In a welding robot's wrist, one piece in the left prong of the aluminium fork has two jobs: it carries that side of the tilting wrist, and it holds the bearings of a 6 mm shaft that drives the tool axis through its centre.

Distances in mm inward from the prong's outer face:
- Prong: 26 H7 hole from 0 to 5, and three M3 threads on a 37 circle.
- Wrist bearing, 20 x 27 x 4: its inner ring sits on this part from 6.5 to 10.5 and must slide on.
- Shaft bearings, 6 x 13 x 5: one from -3 to 2, pressed in here; one from 5.5 to 10.5, already tight on the shaft, so it must slide in.
- A 6 x 12 x 2 seal between them keeps grease off the belt.
- A belt pulley turns from -4 outward, over the screws.
- Wrist load: about 150 N radial; 400 a year.

All the seats share one axis, so the piece is turned from bar, in aluminium like the fork, and both grow alike when warm.

Outside, a 26 mm pilot centres it in the prong. A 23 mm shoulder stops the wrist bearing's inner ring without touching its outer ring, and a 20 mm nose carries that ring with a sliding fit. The nose's wall is 3.5 mm, and 150 N stresses it by less than 1 MPa, so fits decide here, not strength.

Inside, the outer bearing has a bore 0.01 mm under 13 mm and is pressed in. The inner one has a plain 13 mm bore, so the shaft goes in with its bearing already on. Between them a 12 mm bore takes the seal, and its ends stop both bearings.

The flange is 46 mm across and only 3 mm thick, which leaves 1 mm to the pulley. For the same reason its three M3 screws are countersunk.

CAD program (CadQuery, mm):

```python
"""J6 input seat. z runs outward along the shaft, and the prong's outer face lies at z = 52 (FORK_WEB)."""

import cadquery as cq

CLEAR = {2.5: 2.9, 3: 3.4, 4: 4.5, 5: 5.5, 6: 6.6, 8: 9, 10: 11}  # ISO 273
TIGHT = 0.02  # interference of dowels and the larger bearing rings; the miniature rings have half

FORK_WEB = 52
SEAT_SCREWS = (37, 3)  # pitch circle diameter, count
BEARING_686 = (6, 13, 5)
SNUG = 0.003  # on the radius: a small journal is so much over (k5) or under (g5). Each bearing is pressed on one ring, by that ring, and its other ring slides
INPUT_BORE = BEARING_686[1] - TIGHT / 2
INPUT_SEAL = (6, 12, 2)
INPUT_SEAT = [
    (6.8, 41.5),
    (9.6, 41.5),
    (10 - SNUG, 41.9),
    (10 - SNUG, 45.5),
    (11.5, 45.5),
    (11.5, 47),
    (12.6, 47),
    (12.99, 47.4),
    (12.99, FORK_WEB),
    (23, FORK_WEB),
    (23, 54.5),
    (22.5, 55),
    (6.8, 55),
    (INPUT_BORE / 2, 54.7),
    (INPUT_BORE / 2, 50),
    (INPUT_SEAL[1] / 2, 50),
    (INPUT_SEAL[1] / 2, 46.5),
    (BEARING_686[1] / 2, 46.5),
    (BEARING_686[1] / 2, 41.8),
]

result = (
    cq.Workplane("XZ")
    .polyline(INPUT_SEAT)
    .close()
    .revolve(360, (0, 0, 0), (0, 1, 0))
    .faces(">Z")
    .workplane(origin=(0, 0, 0))
    .polarArray(SEAT_SCREWS[0] / 2, 0, 360, SEAT_SCREWS[1])
    .cskHole(CLEAR[3], 6.9, 90)
)
```
